This part closes the top of a syringe pump's housing and lets two liquid lines through. The datum is the middle of the front frame's back face, at the upper edge of the sheet sides; y runs backward.

- The frame is 86 mm wide and rises 8 mm above the datum. M4 screws come through it at x ±27, 4.5 mm below the datum.
- The side sheets are 1.5 mm thick. They enclose 86 × 119 mm outside, with 7 mm rear corners. One M3 screw comes through each at y 6, 6 mm down.
- A 6 mm steel tube passes at x 32.5, y 80, and a 6.5 mm sleeve at x 32.5, y 103. Both use grommets for a 9 mm hole in a 4 mm wall.
- A ring under the sleeve's grommet pulls upward with about 5 N.
- Tubes and fittings need room beneath.
- Splashes and wiping.
- 100 a year.

The lid takes screws from three sides and steadies thin sheets, so it needs solid edges. A bent sheet would need added nuts, and a moulding does not pay at 100 a year. It is milled from 6061.

The top is 8 mm thick, level with the frame, and has 6 mm rounded edges for wiping. A spigot hangs 10 mm into the housing with 0.15 mm to the sheets, which keeps them square. The front wall is 12 mm thick and holds the M4 threads. It also gives the side screws 7.3 mm of M3 thread.

A pocket from below leaves 3 mm walls round the spigot and a 4 mm roof. That is the wall the grommets are made for, and it gives the fittings room. The two 9 mm holes end just where the top's rounding begins, so the grommets' lips sit mostly on flat metal. The roof takes the sleeve's pull.

CAD program (CadQuery, mm):

```python
"""Pump lid. Origin: the middle of the frame's back, at the sides' upper edge."""

import cadquery as cq

PITCH = {2: 0.4, 2.5: 0.45, 3: 0.5, 4: 0.7, 5: 0.8, 6: 1}  # ISO coarse threads
SHEET = 1.5  # thickness of the side sheets
GROMMET_HOLE = 9
DECK_LOW = 44
DECK_T = 12
TRAY = 2
DECK_Z = DECK_LOW + DECK_T - TRAY  # the face that everything stands on
COLUMN_X = 60
COLUMN_Y = 213
PUMP_W = 86
PUMP_TOP = 370
PUMP_EDGE = 6
FRAME_BACK = 94
LID_T = 8
SIDE_GAP = 3
SIDE_SCREWS = 293
SIDE_BAR = 12
PUMP_D, PUMP_SIDE_H = COLUMN_Y - FRAME_BACK, PUMP_TOP - LID_T - DECK_Z - SIDE_GAP
PUMP_SIDE_Z = DECK_Z + SIDE_GAP + PUMP_SIDE_H / 2
SIDE_SCREW_Z = (PUMP_SIDE_Z - SIDE_SCREWS / 2, PUMP_SIDE_Z + SIDE_SCREWS / 2)
LID_SPIGOT, LID_FRONT_WALL, LID_WALL, LID_ROOF = 10, 12, 3, 4
PANEL_SCREWS = 54
PANEL_SCREW_Z = 357.5
VALVE_PLATE_T = 4
VALVE_POST_L = 50
VALVE_GAP = 35
VALVE_PLATE_Y = FRAME_BACK + VALVE_POST_L
VALVE_Y = VALVE_PLATE_Y + VALVE_PLATE_T + VALVE_GAP
VALVE_PORT = 14
LINE_X, LINE_IN_Y, LINE_OUT_Y = 92.5, 174, VALVE_Y + VALVE_PORT  # where the two lines pass the lid


def pair(pitch):
    return (-pitch / 2, pitch / 2)


def tapped(workplane, m, depth):
    """A blind thread, with the tap drill three pitches deeper."""
    return workplane.cboreHole(m - PITCH[m], m, depth, depth + 3 * PITCH[m])


play = SHEET + 0.15
lid = (
    cq.Workplane("XY")
    .rect(PUMP_W, PUMP_D, centered=(True, False))
    .extrude(LID_T)
    .edges("|Z and >Y")
    .fillet(PUMP_EDGE + 1)
    .faces(">Z")
    .edges("not <Y")
    .fillet(PUMP_EDGE)
)
spigot = (
    cq.Workplane("XY")
    .rect(PUMP_W - 2 * play, PUMP_D - play, centered=(True, False))
    .extrude(-LID_SPIGOT)
    .edges("|Z and >Y")
    .fillet(PUMP_EDGE + 1 - play)
)
cavity = (
    cq.Workplane("XY", origin=(0, LID_FRONT_WALL, -LID_SPIGOT))
    .rect(
        PUMP_W - 2 * (play + LID_WALL),
        PUMP_D - play - LID_WALL - LID_FRONT_WALL,
        centered=(True, False),
    )
    .extrude(LID_SPIGOT + LID_T - LID_ROOF)
    .edges("|Z")
    .fillet(7)
)
lid = lid.union(spigot).cut(cavity)

lid = (
    lid.copyWorkplane(cq.Workplane("XZ"))
    .pushPoints([(x, PANEL_SCREW_Z - PUMP_TOP + LID_T) for x in pair(PANEL_SCREWS)])
    .hole(4, LID_FRONT_WALL)
)
for side, x in zip(("ZY", "YZ"), pair(PUMP_W - 2 * play)):
    place = (x, SIDE_BAR / 2, SIDE_SCREW_Z[1] - PUMP_TOP + LID_T)
    lid = tapped(lid.copyWorkplane(cq.Workplane(side, origin=place)).pushPoints([(0, 0)]), 3, 7.3)
lid = (
    lid.copyWorkplane(cq.Workplane("XY", origin=(0, 0, LID_T)))
    .pushPoints([(LINE_X - COLUMN_X, y - FRAME_BACK) for y in (LINE_IN_Y, LINE_OUT_Y)])
    .hole(GROMMET_HOLE)
)

result = lid
```
